A folding knife needs a plate, 20,000 a year, that locks the blade open and holds it shut by spring force. In mm from the pivot, butt toward −x: it lies flush in a 2.9 mm handle plate whose edge is 17 from the pivot, along the nose and a line rising 20° toward it. A 22.47 tube and a 3.27 stop pin spigot with a 6.5 foot, at (−13, −13.9), locate it closely. Loose 3.15 spigots sit at (−93, −11) and (−71.6, −12.9). M2 clip screws at (−86, −10.3) and (−80.2, −10.3) need 2 mm of thread. The 2.7 mm blade tang runs 0.73 above the plate, on washers 27.2 across. Open, its 7° lock face lies 4.2 past the pivot along the 20° line, 13.2 to 15.7 to the side, and pushes back with 615 N. Shut, a 1.5 mm ball at radius 15.5, 120° from +x, rests in the tang. The pin brings 275 N. Expect water and sweat.

Spring and strut in one piece call for hardened strip, so the liner is 1.2 mm 420 stainless, blanked, slit and spring-tempered. A 1.45 mm slit frees a bar that ends square to the tang's push. The bar passes 14 mm from the pivot, outside the washers. At the 1.47 mm hole, into which the ball is pressed, 1.55 mm of its width remains: 615 / (1.55 × 1.2) = 331 MPa in compression. With the blade shut, the bar's end stands 0.6 mm out of the plate, and the model draws it so. Made to that shape, the bar would not press the ball into the tang, and with the blade open it would stay 0.1 mm below the lock face instead of rising 0.9 mm behind it. So the bar is bent at its root to a free set of 3.9° out of the plate, 43.8 × sin 3.9° = 3 mm at its end. That is above the 0.73 + 0.9 = 1.63 mm at which it locks, so it presses with the blade shut and open.

Play at the tube or stop pin would let the open blade rock, so their holes are only 0.01 mm larger, at 22.48 and 3.28 mm. The stop hole and the bar's end are ground from the bore. The plate keeps 1.7 mm of steel outside the stop hole and carries the pin's whole foot. The other posts have loose 3.3 mm holes.

Collars drawn 0.8 mm high give the clip screws their 2 mm of thread.

The model, in FreeCAD:

```python
"""Liner."""

import FreeCAD as App
import Part
from FreeCAD import Vector
from math import acos, asin, atan, atan2, cos, degrees, radians, sin, sqrt, tan


def polar(r, angle, about=(0, 0)):
    return about[0] + r * cos(radians(angle)), about[1] + r * sin(radians(angle))


scale_t = 2.9
nose_r = 17
ring_d = 33
pivot_d = 22.5
pivot_play = 0.03
washer_t = 0.7
end_play = 0.06
standoff_at = [(-93, -11), (-71.6, -12.9)]
stop_r = 19
stop_angle = 227
socket_d = 3.3
stop_play = 0.03
screw_d = 2
blade_t = 2.7
tang_r = 16.2
liner_t, liner_r, liner_play, liner_tangent = 1.2, 15.5, 0.2, 277
snug_play = 0.01  # of the tube and stop pin in the liner: the lock bar has to take it up
liner_tail = [(-94.4, -5, 4), (-96.2, -13.3, 2.6), (-71.6, -15.6, 100), (-12, -17.3, 20)]  # widest at the stop pin, whose foot it carries all round
slit_w, slit_l, slit_angle = 1.45, 42, 27
collar_h = 0.8
bar_angle, bar_r, bar_tail, bar_tip, bar_corner = 20, 14, -50, 92, 0.4
bar_root = -38  # its bend, along the slit
lock_angle = 95
ramp_angle = 7
engagement = 0.9  # with the fits centred; about 1.5 with their play taken up. Ramp, stop seat, stop hole and bar end are ground to +-0.01
ball_d, ball_seat, ball_proud, ball_r, ball_angle = 1.5, 1.47, 0.4, 15.5, 120
detent_d, detent_draw = 1.2, 0.1  # the hole lies short of the ball, which so draws the tang against the stop pin
clip_t = 0.6
clip_y = -10.3
clip_plan = [(-89.5, 3.5, 2), (-73, 4.4, 20), (-58, 4.4, 20), (-37.5, 3, 2.5)]  # one side, from the middle line
clip_touch = -45.5
clip_flare = 25
clip_screws = [(-86, clip_y), (-80.2, clip_y)]
gap = blade_t + 2 * washer_t + end_play
z_back = (clip_plan[-1][0] - clip_touch) * tan(radians(clip_flare)) + clip_t
z_rear = z_back + scale_t
stop_at = polar(stop_r, stop_angle)
liner_bore, liner_socket = pivot_d - pivot_play + snug_play, socket_d - stop_play + snug_play
tang_gap = (gap - blade_t) / 2
ball_at = polar(ball_r, ball_angle)
ball_z = z_rear + tang_gap - sqrt(ball_d**2 - (detent_d - 2 * detent_draw) ** 2) / 2  # on the rim of the detent hole
ball_l, bar_l = (polar(ball_r, a - slit_angle)[0] - bar_root for a in (ball_angle, lock_angle))
bar_rest = degrees(atan((ball_z + ball_d / 2 - ball_proud - z_rear) / ball_l))
bar_end = polar(tang_r, lock_angle - bar_angle)[0]
bar_box = [[bar_root, bar_r - 0.9 * slit_w, -2], [bar_root + bar_l + 1, ring_d, 2]]  # all of the bar, along and across the slit
bar_locked = degrees(asin((tang_gap + engagement) / bar_l))
bar_in = bar_locked - bar_rest  # from the detent to the ramp
bar_lean, bar_lift = ramp_angle - bar_in, bar_l * tan(radians(bar_rest))  # of the bar's end, which lies flat on the ramp


def line(*points):
    return Part.LineSegment(*[Vector(*p) for p in points]).toShape()


def arc(*points):
    return Part.Arc(*[Vector(*p) for p in points]).toShape()


def block(edges):
    """A thick block on a closed outline."""
    face = Part.Face(Part.Wire(edges))
    face.translate(Vector(0, 0, -2 * liner_t))
    return face.extrude(Vector(0, 0, 4 * liner_t))


def rounded(corners):
    """An outline through corners (x, y, radius)."""
    points = [Vector(x, y, 0) for x, y, r in corners]
    bends = []
    for i, (x, y, r) in enumerate(corners):
        corner = points[i]
        before = (points[i - 1] - corner).normalize()
        after = (points[(i + 1) % len(points)] - corner).normalize()
        half = before.getAngle(after) / 2
        middle = corner + (before + after).normalize() * (r / sin(half) - r)
        bends.append((r, corner + before * (r / tan(half)), middle, corner + after * (r / tan(half))))
    edges = []
    for (r, start, middle, stop), following in zip(bends, bends[1:] + bends[:1]):
        if r:
            edges.append(arc(start, middle, stop))
        edges.append(line(stop, following[1]))
    return edges


def on_bar(along, across):
    """A point along the lock bar's thrust and across it, from the pivot."""
    return polar(across, bar_angle + 90, polar(along, bar_angle))


def on_liner(point):
    """A point of the handle in the liner's own axes, whose x runs along the slit."""
    return polar(point[1], 90 - slit_angle, polar(point[0], -slit_angle))


def liner_plan():
    """The liner's profile before it is slit, as a thick block."""
    edge = nose_r - liner_play
    bend = on_bar(edge * tan(radians(bar_angle + 90 - bar_tip) / 2), edge)  # the bar's edge follows the nose
    plan = rounded([(0, 0, 0), (*polar(edge, bar_tip), 0), (*bend, liner_r), (*on_bar(bar_tail, edge), liner_r), *liner_tail,
                    (*polar(liner_r, liner_tangent), 0)])
    nose = Part.makeCylinder(liner_r, 4 * liner_t, Vector(0, 0, -2 * liner_t))
    return block(plan).fuse(nose)


def slit_outline(stock=0):
    """The slit that frees the bar: straight, round the pivot, and out into a notch at the bar's end, on which it leaves stock."""
    r, end = bar_r - slit_w / 2, bar_end + liner_t * tan(radians(ramp_angle)) + stock
    out = end + slit_w / 2
    level = sqrt(r**2 - out**2)
    inner_r = r - slit_w / 2
    start = slit_angle + 90
    turn = bar_angle + degrees(atan2(level, out))
    tip = bar_angle + degrees(acos(end / bar_r))
    corner = polar(bar_r, tip)

    def tail(radius, length=slit_l):
        return polar(length, slit_angle + 180, polar(radius, start))

    slit = block([
        arc(corner, polar(bar_r, (tip + start) / 2), polar(bar_r, start)),
        line(polar(bar_r, start), tail(bar_r)),
        arc(tail(bar_r), tail(r, slit_l + slit_w / 2), tail(inner_r)),
        line(tail(inner_r), polar(inner_r, start)),
        arc(polar(inner_r, start), polar(inner_r, (start + turn) / 2), polar(inner_r, turn)),
        arc(polar(inner_r, turn), polar(slit_w / 2, (turn + 180 + bar_angle + 270) / 2, on_bar(out, level)),
            on_bar(out, level - slit_w / 2)),
        line(on_bar(out, level - slit_w / 2), on_bar(level, level - slit_w / 2)),
        line(on_bar(level, level - slit_w / 2), on_bar(level, nose_r)),
        line(on_bar(level, nose_r), on_bar(end, nose_r)),
        line(on_bar(end, nose_r), corner),
    ])
    corner_edge = min(slit.Edges, key=lambda e: e.CenterOfMass.distanceToPoint(Vector(*corner, 0)))
    return slit.makeFillet(bar_corner, [corner_edge])


outline = liner_plan().cut(slit_outline()).rotated(Vector(0, 0, 0), Vector(0, 0, 1), -slit_angle)
(_, inner, bottom), (front, outer, top) = bar_box
lift = (front - bar_root) * tan(radians(bar_rest))

# the lock bar, bent up from its root: drawn as the shut blade holds it, but made to stand 3.9 degrees out of the plate
beyond_end = Part.makeCylinder(
    50,
    20,
    Vector(*on_liner(on_bar(bar_end, 0)), bar_lift),
    Vector(*on_liner(on_bar(1, 0)), tan(radians(bar_lean))),
)
side = [(bar_root, -liner_t), (front, lift - liner_t), (front, lift), (bar_root, 0), (bar_root, -liner_t)]
bar = (
    Part.Face(Part.makePolygon([Vector(x, inner, z) for x, z in side]))
    .extrude(Vector(0, outer - inner, 0))
    .common(outline)
    .cut(beyond_end)
)

# the flat of the liner, without the bar
bar_space = Part.makeBox(front - bar_root, outer - inner, top - bottom, Vector(bar_root, inner, bottom))
flat = Part.makeBox(300, 300, liner_t, Vector(-150, -150, -liner_t)).cut(bar_space)
collars = [
    Part.makeCylinder((screw_d + liner_t) / 2, collar_h, Vector(*on_liner(p), -liner_t - collar_h))
    for p in clip_screws
]
liner = outline.common(flat).multiFuse([bar] + collars)

for points, d in (([(0, 0)], liner_bore), ([stop_at], liner_socket), (standoff_at, socket_d), ([ball_at], ball_seat),
                  (clip_screws, screw_d)):  # the collars are tapped M2
    for p in points:
        liner = liner.cut(Part.makeCylinder(d / 2, 10, Vector(*on_liner(p), -5)))

result = liner.removeSplitter()
Part.show(result)
```
